An intake fan has to stand upright on the steel deck of an instrument, close behind its front wall.

- Measure from the deck's surface under the fan's axis, in the plane of the fan's outlet face: x right, y to the rear, z up.
- The fan is 92 x 92 x 25 mm and stands in front of y = 0, with its axis at z = 52. Its airway is 88.2 mm across. Its M4 screws lie 41.25 mm from the axis, sideways and up or down.
- A wire guard goes on the rear, under the same screws.
- The deck has M4 nuts at (-15, 13) and (35, 13). Their screws are tightened from above.
- At (-42, 6) the nut of a machine foot, 11 mm across, lies on the deck. Its screw ends 6 mm above the deck.
- Fan and guard weigh 0.11 kg. A foam seal presses the fan lightly to the rear.
- Indoor air; 60 a year.

With only 0.11 kg to hold, a single bent sheet is enough. I cut it by laser from 1.5 mm DC01, fold it once and zinc plate it.

The upright is 100 mm wide and 102 mm high. Its hole has the fan's own 88.2 mm, so the sheet takes nothing from the airway, and at least 5.9 mm of metal remains round it. Four 4.5 mm holes take the screws that hold fan and guard together.

The foot points to the rear, away from the fan, and is 22 mm deep. There a screwdriver reaches both deck screws from above; under the fan they would be covered.

The machine foot's nut lies across the fold, from y = 0.5 to 11.5. I cut away that corner of both foot and upright, 20 mm wide and 7 mm high, which clears the end of the screw by 1 mm.

The model, in OpenSCAD:

```openscad
// Fan bracket.

$fn = 192;

eps = 0.01;
SIDES = [-1, 1];
CLEAR_M4 = 4.5;
SHEET = 1.5;
VENT_Z = 80;
DECK_Z = 28;
FAN_BORE = 88.2;
FAN_SCREWS = [for (a = SIDES, b = SIDES) [a * 41.25, b * 41.25]];
FAN_BRACKET_W = 100;
FAN_BRACKET_FOOT = 22;
FAN_BRACKET_NOTCH = [20, 7];
FAN_BRACKET_SCREWS = [[-15, 13], [35, 13]];

middle = VENT_Z - DECK_Z;
half = FAN_BRACKET_W / 2;
notch_w = FAN_BRACKET_NOTCH[0];
notch_h = FAN_BRACKET_NOTCH[1];

function arc(centre, r, from, to, steps = 24) =
    [for (k = [0:steps])
        let (a = from + (to - from) * k / steps)
        centre + r * [cos(a), sin(a)]];

// The section of sheet bent once at the origin; the inside radius is t.
module folded(height, foot, t) {
    bend = [2 * t, 2 * t];
    polygon(concat(
        [[0, height]],
        arc(bend, 2 * t, 180, 270),
        [[foot, 0], [foot, t]],
        arc(bend, t, 270, 180),
        [[t, height]]
    ));
}

// A hole along z through a sheet that lies on z = 0.
module drill(d) {
    translate([0, 0, -eps])
        cylinder(d = d, h = SHEET + 2 * eps);
}

difference() {
    rotate([90, 0, 90])
        linear_extrude(FAN_BRACKET_W, center = true)
            folded(middle + half, FAN_BRACKET_FOOT, SHEET);

    // clears the foot's nut
    translate([-half - eps, -eps, -eps])
        cube([notch_w + eps, FAN_BRACKET_FOOT + 2 * eps, notch_h + eps]);

    translate([0, 0, middle])
        rotate([-90, 0, 0])
            drill(FAN_BORE);

    for (p = FAN_SCREWS)
        translate([p[0], 0, middle + p[1]])
            rotate([-90, 0, 0])
                drill(CLEAR_M4);

    for (p = FAN_BRACKET_SCREWS)
        translate(p)
            drill(CLEAR_M4);
}
```
